Behind the front of a robot's head, one bracket has to carry a forward-looking camera (70 g) and above it an LED display (30 g). The camera's aim must not shift when the robot bumps over sills.

Datum: floor under the robot's centre, x left, y rear, z up, all in mm. The bracket stands on a steel plate whose top is at z 427. Two M4 screws go down through that plate at x ±25, y -180. The plate is cut away in front of y -216.5, and a computer begins at y -166.

The camera's flat back is at y -223.5, with M3 threads at x ±22, z 450. The display board is 128 wide and 32 high. Its back is at y -227.5, and its screw holes are at x ±60, z 504 and 528. Both units look forward. Keep below z 560. Production is 2,000 robots a year.

Camera and display look the same way and sit 4 mm apart in depth, so one upright plate can carry both. That makes an angle with a single bend, laser cut from 2 mm galvanised steel. One bend also means one angle to hold for the camera's aim.

The foot and the upright are 72 mm wide, enough for both pairs of screws. The foot ends at y -171, 5 mm short of the computer, and the upright stands over the cut-away. For the display the upright widens into a head of 134 × 38 mm.

The camera is screwed flat to the front face through 3.4 mm holes. The display's four standoffs are pressed into 4.2 mm holes. At 6 mm long, measured from the rear face, they hold the board 4 mm in front of the plate. The foot's holes are 4.5 mm, which leaves a little play to square the camera before tightening.

The part in OpenSCAD (millimetres):

```openscad
// Camera bracket.

$fn = 96;

EYE_Y = -249;
EYE_Z = 450;
SHEET = 2;
FRAME_Z = 425;
FRAME_TOP = FRAME_Z + SHEET;
CLEAR_3 = 3.4;  // clearance holes
CLEAR_4 = 4.5;
CLINCH_3 = 4.2;  // self-clinching nuts: hole
DISPLAY = [128, 32];
DISPLAY_Z = 516;
CAMERA = [90, 25, 22];
CAMERA_HOLES = 44;
CAMERA_SETBACK = 3.5;
CAMERA_FOOT_Y = -180;
SIDES = [1, -1];
CAMERA_BACK_Y = EYE_Y + CAMERA_SETBACK + CAMERA[2];

BEND_STEPS = 24;
eps = 1;

function arc(centre, r, from, to) = [
    for (i = [0:BEND_STEPS])
        let (a = from + (to - from) * i / BEND_STEPS)
        centre + r * [cos(a), sin(a)]
];

// The section of bent sheet in (y, z); the inside radius is one thickness.
module strip() {
    bend = [CAMERA_BACK_Y + 2 * SHEET, FRAME_TOP + 2 * SHEET];
    foot_end = CAMERA_FOOT_Y + 9;
    polygon(concat(
        [[CAMERA_BACK_Y, DISPLAY_Z]],
        arc(bend, 2 * SHEET, 180, 270),
        [[foot_end, FRAME_TOP], [foot_end, FRAME_TOP + SHEET]],
        arc(bend, SHEET, 270, 180),
        [[CAMERA_BACK_Y + SHEET, DISPLAY_Z]]
    ));
}

module oblong(width, height, r) {
    offset(r = r)
        square([width - 2 * r, height - 2 * r], center = true);
}

// A hole through the upright sheet.
module upright_hole(x, z, d) {
    translate([x, CAMERA_BACK_Y + SHEET + eps, z])
        rotate([90, 0, 0])
            cylinder(d = d, h = SHEET + 2 * eps);
}

difference() {
    union() {
        rotate([90, 0, 90])
            linear_extrude(height = 72, center = true)
                strip();
        translate([0, CAMERA_BACK_Y + SHEET, DISPLAY_Z])
            rotate([90, 0, 0])
                linear_extrude(height = SHEET)
                    oblong(DISPLAY[0] + 6, 38, 4);
    }

    for (s = SIDES) {
        // camera screws
        upright_hole(s * CAMERA_HOLES / 2, EYE_Z, CLEAR_3);

        // camera foot screws
        translate([s * 25, CAMERA_FOOT_Y, FRAME_TOP - eps])
            cylinder(d = CLEAR_4, h = SHEET + 2 * eps);

        // display posts
        for (z = [-12, 12])
            upright_hole(s * (DISPLAY[0] / 2 - 4), DISPLAY_Z + z, CLINCH_3);
    }
}
```
